This piece joins a servo motor to its machine and carries the front bearing. Datum: mounting face z = 0, z rearward, shaft axis at x = y = 0.

- Machine: pilot 80 j6, under 3 mm high; four 7 mm holes on a 100 mm circle at 45°.
- Bearing 52 mm outside, 15 wide, front face at z = 7.5. A plate clamps its rear with four M3 screws at radius 30, at 45°.
- Room for a 47 x 7 lip seal, flush with the pilot.
- Housing: end face at z = 10, bore 78.6, sealed by a 75 x 2 O-ring. M4 x 16 cap screws enter its threads at (23.7, 40.2), (−40.2, 23.7), (−23.7, −40.2) and (40.2, −23.7), with heads below the mounting face. A 3 mm dowel at (−23.7, 40.2) stands out 5.
- Loads: 777 N across at the bearing, 290 N along, 11.15 N m.
- Width up to 105 mm. Dusty air. 20,000 a year.

Bearing seat, pilot and spigot must run true to each other, while the rest only has to be stiff and light. So I die cast A380 and turn both sides.

The plate is 89.4 mm square and 10 thick. An 8 mm counterbore at 40.2 from the centre line would leave only 0.5 mm of rim, so a bump of radius 6.3 round each housing screw raises that to 2.3. The counterbores are 4.6 deep, which sinks the 4 mm heads.

The bearing seat is 51.99 mm for a light press and ends at z = 22.3. The ring then stands 0.2 proud, and the clamping plate bears on the ring first. Ahead of it, a 3.3 mm web separates the bearing from the seal recess.

The spigot is 78.56 mm across and 7 long, and its groove squeezes the 2 mm cord to 1.6. Between hub and spigot the casting is hollow, with eight ribs, so no thick mass is left to shrink. A second groove, cored in the rim's back, does the same there and is covered by the housing.

The part in CadQuery (millimetres):

```python
"""Front flange."""

import math
import cadquery as cq

FLANGE_T = 10
FRONT_BEARING_X = 7.5
BODY = 44.5
GROOVE_DEEP = 3
PORT_A, PORT_B = 23.7, 40.2  # every screw and dowel between flange and housing stands at these two distances from the centre lines
FRONT_SCREWS = [(PORT_A, PORT_B), (-PORT_B, PORT_A), (-PORT_A, -PORT_B), (PORT_B, -PORT_A)]
FRONT_DOWEL = (-PORT_A, PORT_B)
DOWEL_SLIP = 3.1
FRONT_DOWEL_OUT = 5
DOWEL_ROOM = 1.5
M4_CLEAR = 4.5
LEAD_IN = 0.3
TAP_DRILL = {3: 2.5, 4: 3.3, 5: 4.2}
M3_DEPTHS = (8.5, 11)
FLANGE, FLANGE_R, BUMP_R = 44.7, 4, 6.3
BUMP_FILLET = 5
BOLT_CIRCLE, BOLT_HOLE = 100, 7
PILOT_D, PILOT_H = 80, 2.8
RECESS_D, RECESS_TO, SHOULDER_D = 47, 7 - PILOT_H, 41  # takes the optional lip seal DIN 3760 17 x 47 x 7, flush with the pilot
COUNTERBORE_D, COUNTERBORE_H = 8, 4.6
GATE_FLAT_W, GATE_FLAT_H, GATE_FLAT_DEEP = 34, 2.4, 0.5
RIM_FLOOR, RIM_LAND = 5.5, 1.4  # the rim's groove ends behind the counterbores, and the housing's end face laps it all round
STOCK = 0.5  # on the machined faces of the die castings
FRONT_SEAT_D = 78.6
SPIGOT_PLAY = 0.04
SPIGOT_L = 7
SEAL_DEEP, SEAL_FROM, SEAL_W = 1.6, 2, 2.7
FRONT_BEARING = (20, 52, 15, 30.3, 9.5)
BEARING_PRESS = 0.01  # the shaft's seats are k5, and the flange's seat is M6
FRONT_BEARING_END = FRONT_BEARING_X + FRONT_BEARING[2]
HUB_END = FRONT_BEARING_END - 0.2  # the outer ring stands proud of the hub, so that the retainer clamps it with 2 kN or more
RETAINER_R = 30
RETAINER_TURN = 45


def turned(point, angle):
    """A point (x, y, ...) turned about the origin."""
    c, s = math.cos(math.radians(angle)), math.sin(math.radians(angle))
    return (point[0] * c - point[1] * s, point[0] * s + point[1] * c, *point[2:])


def outline(corners, workplane):
    """A closed wire through corners (x, y) or (x, y, radius)."""
    runs = []
    for before, corner, after in zip(corners[-1:] + corners[:-1], corners, corners[1:] + corners[:1]):
        x, y, *radius = corner
        point = cq.Vector(x, y)
        if radius:
            r = radius[0]
            a = (cq.Vector(before[0], before[1]) - point).normalized()
            b = (cq.Vector(after[0], after[1]) - point).normalized()
            half = a.getAngle(b) / 2
            reach = r / math.tan(half)
            middle = point + (a + b).normalized() * (r / math.sin(half) - r)
            runs.append((point + a * reach, middle, point + b * reach))
        else:
            runs.append((point,))
    profile = workplane.moveTo(runs[-1][-1].x, runs[-1][-1].y)
    for start, *arc in runs:
        profile = profile.lineTo(start.x, start.y)
        if arc:
            profile = profile.threePointArc(*arc)
    return profile.close()


def section(corners):
    """A half section (radius, z), revolved about z."""
    return outline(corners, cq.Workplane("XZ")).revolve(360, (0, 0, 0), (0, 1, 0))


def blind_hole(d, depth, drilled=None):
    """A reamed hole from z = 0 down, or a tapped one with the drill's run under it; it ends in the drill's point."""
    core = TAP_DRILL[d] if drilled else d
    run = [(core / 2, -depth), (core / 2, -drilled)] if drilled else []
    return section([(0, 0), (d / 2 + LEAD_IN, 0), (d / 2, -LEAD_IN), (d / 2, -depth), *run, (0, -(drilled or depth) - core / 2 * math.tan(math.radians(20)))])


def spigot_profile(seat, root, way):
    """The outside (radius, z) of the spigot for this seat, from its root, with the O-ring's groove and a lead-in."""
    r, floor = (seat - SPIGOT_PLAY) / 2, seat / 2 - SEAL_DEEP
    steps = [(r, 0), (r, SEAL_FROM), (floor, SEAL_FROM), (floor, SEAL_FROM + SEAL_W), (r, SEAL_FROM + SEAL_W), (r, SPIGOT_L - 0.6), (r - 0.6, SPIGOT_L)]
    return [(radius, root + way * z) for radius, z in steps]


BEARING_SEAT_D = FRONT_BEARING[1] - BEARING_PRESS
FLANGE_BORE = [
    (RECESS_D / 2 + 0.4, -PILOT_H), (RECESS_D / 2, -PILOT_H + 0.4), (RECESS_D / 2, RECESS_TO), (SHOULDER_D / 2, RECESS_TO),
    (SHOULDER_D / 2, FRONT_BEARING_X), (BEARING_SEAT_D / 2, FRONT_BEARING_X), (BEARING_SEAT_D / 2, HUB_END - 0.5), (BEARING_SEAT_D / 2 + 0.5, HUB_END)]
RETAINER_SCREWS = [turned((RETAINER_R, 0), RETAINER_TURN + 90 * k) for k in range(4)]
FLANGE_DOWEL_DEPTH = FRONT_DOWEL_OUT + DOWEL_ROOM
BOLT_HOLES = [turned((BOLT_CIRCLE / 2, 0), 45 + 90 * k) for k in range(4)]


def rim_pocket(back):
    """A groove round the spigot, under the housing's end face, which widens along each side, clear of the screws and the dowel; it keeps the rim thin enough to cast."""
    depth = back - RIM_FLOOR
    pocket = cq.Workplane(obj=cq.Solid.makeCone(42.2, 42.5, depth, cq.Vector(0, 0, RIM_FLOOR)))
    for side in range(4):
        end = -PORT_A + (3.5 if side == 0 else -3.2)
        edge = BODY - RIM_LAND - (GROOVE_DEEP if side % 2 else 0)
        corners = [(end, 28, 1), (PORT_A - 4.5, 28, 1), (PORT_A - 4.5, edge, 1), (end, edge, 1)]
        top = cq.Workplane("XY", origin=(0, 0, back))
        pocket = pocket.union(outline([turned(corner, 90 * side) for corner in corners], top).extrude(-depth, taper=2.5))
    pocket = pocket.cut(cq.Workplane(obj=cq.Solid.makeCone(40.3, 40, depth, cq.Vector(0, 0, RIM_FLOOR))))
    return pocket.faces("<Z").edges().fillet(0.6)


def flange_plate(z):
    """The outline of the plate at this height: a rounded square with a bump at each screw."""
    rise = FLANGE + BUMP_FILLET - PORT_B
    reach = math.sqrt((BUMP_R + BUMP_FILLET) ** 2 - rise ** 2)
    share = BUMP_R / (BUMP_R + BUMP_FILLET)
    straight = FLANGE - FLANGE_R
    plate = cq.Workplane("XY", origin=(0, 0, z)).moveTo(straight, FLANGE)
    for angle in (0, 90, 180, 270):
        plate = (
            plate.lineTo(*turned((PORT_A + reach, FLANGE), angle))
            .tangentArcPoint(turned((PORT_A + share * reach, PORT_B + share * rise), angle), relative=False)
            .tangentArcPoint(turned((PORT_A - share * reach, PORT_B + share * rise), angle), relative=False)
            .tangentArcPoint(turned((PORT_A - reach, FLANGE), angle), relative=False)
            .lineTo(*turned((-straight, FLANGE), angle))
            .tangentArcPoint(turned((-FLANGE, straight), angle), relative=False)
        )
    return plate.close()


def flange_casting():
    """The flange as it leaves the die: a plate with four bumps and cored holes, hollow between the bearing hub and the spigot."""
    nose, face, floor = -PILOT_H - STOCK, -STOCK, 1
    back, tip, hub, seat = FLANGE_T + STOCK, FLANGE_T + SPIGOT_L + STOCK, HUB_END + STOCK, FRONT_BEARING[1] / 2
    casting = flange_plate(face).extrude(back - face, taper=1)
    casting = casting.cut(cq.Workplane("XY").circle(38).extrude(20, both=True))
    casting = casting.union(section([
        (23.1, nose), (40.4, nose), (40.55, face), (40, back), (39.7, tip), (35.6, tip, 1), (35, floor, 2), (seat + 4.1, floor, 2), (seat + 3.4, hub, 0.8), (seat - 0.3, hub),
        (seat - 0.8, FRONT_BEARING_X + STOCK, 0.8), (20.1, FRONT_BEARING_X + STOCK), (19.9, RECESS_TO - STOCK), (22.7, RECESS_TO - STOCK, 0.8)]))
    # ribs
    ribs = cq.Workplane("XY", origin=(0, 0, floor - 0.5)).polarArray(31.3, 0, 360, 8).rect(11, 3.6).extrude(back - floor, taper=2)
    casting = casting.union(ribs)
    # bosses for the retainer's screws
    bosses = cq.Workplane("XY", origin=(0, 0, floor - 0.5)).pushPoints(RETAINER_SCREWS).circle(4).extrude(hub - floor + 0.5, taper=1.5)
    casting = casting.union(bosses)
    casting = casting.cut(rim_pocket(back))
    casting = casting.cut(cq.Workplane(obj=cq.Solid.makeCone(1.15, 1.35, FLANGE_DOWEL_DEPTH, cq.Vector(*FRONT_DOWEL, back - FLANGE_DOWEL_DEPTH))))
    for places, d in ((BOLT_HOLES, BOLT_HOLE), (FRONT_SCREWS, M4_CLEAR)):
        for x, y in places:
            casting = casting.cut(cq.Workplane(obj=cq.Solid.makeCone(d / 2 - 0.7, d / 2 - 0.25, back - face, cq.Vector(x, y, face))))
    return casting


flange = flange_casting().intersect(section([
    *FLANGE_BORE, (34, HUB_END), (34, FLANGE_T + SPIGOT_L), *reversed(spigot_profile(FRONT_SEAT_D, FLANGE_T, 1)), (70, FLANGE_T), (70, 0),
    (PILOT_D / 2, 0), (PILOT_D / 2, -PILOT_H + 0.5), (PILOT_D / 2 - 0.5, -PILOT_H)]))
for x, y in RETAINER_SCREWS:
    flange = flange.cut(blind_hole(3, *M3_DEPTHS).translate((x, y, HUB_END)))

front = cq.Workplane(cq.Plane(origin=(0, 0, 0), xDir=(1, 0, 0), normal=(0, 0, -1)))
screws = [(x, -y) for x, y in FRONT_SCREWS]
flange = (
    flange.copyWorkplane(front)
    .pushPoints(BOLT_HOLES)
    .cskHole(BOLT_HOLE, BOLT_HOLE + 1.2, 90, depth=FLANGE_T + 1)
    .pushPoints(screws)
    .cboreHole(M4_CLEAR, COUNTERBORE_D, COUNTERBORE_H, depth=FLANGE_T + 1)
    .pushPoints(screws)
    .cskHole(COUNTERBORE_D, COUNTERBORE_D + 1, 90, depth=1)
)
flange = flange.cut(blind_hole(DOWEL_SLIP, FLANGE_DOWEL_DEPTH).translate((*FRONT_DOWEL, FLANGE_T)))

# the flat where the gate is trimmed off
gate_flat = cq.Workplane("XY").center(0, FLANGE - GATE_FLAT_DEEP + 3).slot2D(GATE_FLAT_W + 2, 6).extrude(GATE_FLAT_H)
flange = flange.cut(gate_flat)

result = flange
```
